The first reduction of a small servo turns on a fixed Ø1.5 mm steel pin. Take z = 0 at the gear's underside.

It is driven by a brass pinion: 9 teeth, module 0.2, 20°, shift +0.6, 6.07 mm away, covering z 0 to 0.9. The reduction is 51:9. It drives a wheel of 34 teeth, module 0.3, 25°, shift −0.55, 6.455 mm away on the same side, at z 2.45 to 3.55, with a reduction of 34:9.

A Ø2.9 mm boss round the pin rises to z 0.55 and takes the thrust. The deck lies at −0.15, another gear starts at 3.75, and a bridge stands 5.38 mm from the pin's axis up to z 2.4.

At stall the teeth carry 1.7 N and 5 N. It turns at about 2,650 rpm, greased. We need 100,000 a year, cheap and quiet.

At 5 N the smaller teeth see 5 / (1.1 × 0.3) = 15 MPa, or about 30 MPa with tooth form and notch; the wheel's finer teeth are estimated at up to 45 MPa. Acetal bears that, runs well on steel and doesn't swell as nylon does, so the gear is one moulding.

The ratios fix 51 and 9 teeth. The wheel is 10.56 mm across, which passes the bridge by 0.1 mm, and 0.9 mm thick. The pinion's teeth are free only above z = 2.25, where the next wheel runs; below that they are buried in a solid 4.6 mm hub.

A recess 3.3 mm wide and 0.6 mm deep drops over the boss. The bore is 1.53 mm, with a lead-in, and leaves about 0.37 mm under the pinion's roots.

Three gates spread evenly help the wheel stay round. Their stubs stand in wells 0.25 mm deep, so they can't rub on the deck.

CAD program (CadQuery, mm):

```python
"""First gear."""

import math
import cadquery as cq

FINE_LEAD_IN = 0.15


class Gear:
    def __init__(self, teeth, shift, addendum, thinning):  # all but the teeth in modules
        self.teeth, self.shift, self.addendum, self.thinning = teeth, shift, addendum, thinning


class Stage:
    def __init__(self, module, pressure_angle, pinion, wheel):
        self.module, self.pressure_angle, self.pinion, self.wheel = module, pressure_angle, pinion, wheel


STAGES = [
    Stage(0.2, 20, Gear(9, 0.6, 0.95, -0.1), Gear(51, -0.35, 1.25, 0.2)),
    Stage(0.3, 25, Gear(9, 0.5, 1.05, -0.3), Gear(34, -0.55, 1.0, 0.35)),
    Stage(0.3, 25, Gear(9, 0.35, 1.0, -0.1), Gear(34, -0.4, 1.05, 0.15)),
    Stage(0.4, 25, Gear(10, 0.45, 0.85, 0.1), Gear(25, -0.15, 1.2, -0.1)),
]
TIP_CLEARANCE, ROOT_ROUND = 0.2, 0.3  # in modules; the centres' play adds to the clearance
FIRST_B = 0.9
FIRST_H = 3.7
FIRST_HUB_D = 4.6
FIRST_HUB_H = 2.25
FIRST_RECESS_D = 3.3
FIRST_RECESS = 0.6
GATES, GATE_RING_D, GATE_WELL_D, GATE_WELL, GATE_D = 3, 6.0, 1.5, 0.25, 0.6  # the stubs of the gates stand in wells, off the running faces
MIDDLE_PIN_D = 1.5
PIN_PLAY = 0.03


def polar(radius, degrees):
    return radius * math.cos(math.radians(degrees)), radius * math.sin(math.radians(degrees))


def root_radius(stage, gear, mate):
    return stage.module * (gear.teeth / 2 + gear.shift - mate.addendum - TIP_CLEARANCE)


def tip_radius(stage, gear):
    return stage.module * (gear.teeth / 2 + gear.shift + gear.addendum)


def tooth_outline(stage, gear, mate, phase):
    """Involute spur teeth with round roots, one of them centred on the angle phase."""
    alpha, step = math.radians(stage.pressure_angle), 360 / gear.teeth
    pitch_r, root_r = stage.module * gear.teeth / 2, root_radius(stage, gear, mate)
    base_r, foot_r, tip_r = pitch_r * math.cos(alpha), root_r + ROOT_ROUND * stage.module, tip_radius(stage, gear)
    at_base = (math.pi / 2 + 2 * gear.shift * math.tan(alpha) - gear.thinning) / gear.teeth + math.tan(alpha) - alpha

    def half_angle(r):
        roll = math.acos(min(base_r / r, 1))
        return math.degrees(at_base - math.tan(roll) + roll)

    flank = [foot_r + share * (tip_r - foot_r) for share in (0, 0.15, 0.35, 0.65, 1)]
    outline = cq.Workplane("XY").moveTo(*polar(foot_r, phase - half_angle(foot_r)))
    for k in range(gear.teeth):
        middle = phase + k * step
        rising = [polar(r, middle - half_angle(r)) for r in flank]
        falling = [polar(r, middle + half_angle(r)) for r in flank[::-1]]
        outline = (
            outline.spline(rising[1:], includeCurrent=True)
            .lineTo(*falling[0])
            .spline(falling[1:], includeCurrent=True)
            .threePointArc(polar(root_r, middle + step / 2), polar(foot_r, middle + step - half_angle(foot_r)))
        )
    return outline.close()


def pinion_outline(stage, toward):
    """A tooth points toward the wheel."""
    return tooth_outline(stage, stage.pinion, stage.wheel, toward)


def wheel_outline(stage, toward):
    """A gap points toward the pinion."""
    return tooth_outline(stage, stage.wheel, stage.pinion, toward + 180 / stage.wheel.teeth)


def compound_gear(wheel, wheel_toward, wheel_b, pinion, pinion_toward, height):
    """A wheel with the next stage's pinion on it."""
    upper = pinion_outline(pinion, pinion_toward).extrude(height - wheel_b).translate((0, 0, wheel_b))
    return wheel_outline(wheel, wheel_toward).extrude(wheel_b).union(upper)


def pin_bore(bore_d, mouth, top):
    """A gear's running bore, with a lead-in where it drops onto its pin."""
    return (
        cq.Workplane("XZ")
        .polyline([
            (0, mouth),
            (bore_d / 2 + FINE_LEAD_IN, mouth),
            (bore_d / 2, mouth + FINE_LEAD_IN),
            (bore_d / 2, top),
            (0, top),
        ])
        .close()
        .revolve(360, (0, 0), (0, 1))
    )


def gate_wells():
    """Wells in a plastic wheel's underside, each round the longest stub that its gate may leave."""
    well = (
        cq.Workplane("XZ")
        .polyline([
            (GATE_D / 2, 0),
            (GATE_WELL_D / 2, 0),
            (GATE_WELL_D / 2 - GATE_WELL / 2, GATE_WELL),
            (GATE_D / 2, GATE_WELL),
        ])
        .close()
        .revolve(360, (0, 0), (0, 1))
        .val()
    )
    return cq.Workplane("XY").polarArray(GATE_RING_D / 2, 0, 360, GATES).eachpoint(lambda loc: well.moved(loc))


result = (
    compound_gear(STAGES[0], 0, FIRST_B, STAGES[1], 0, FIRST_H)
    .union(cq.Workplane("XY").circle(FIRST_HUB_D / 2).extrude(FIRST_HUB_H))
    .cut(cq.Workplane("XY").circle(FIRST_RECESS_D / 2).extrude(FIRST_RECESS))
    .cut(pin_bore(MIDDLE_PIN_D + PIN_PLAY, FIRST_RECESS, FIRST_H))
    .cut(gate_wells())
)
```
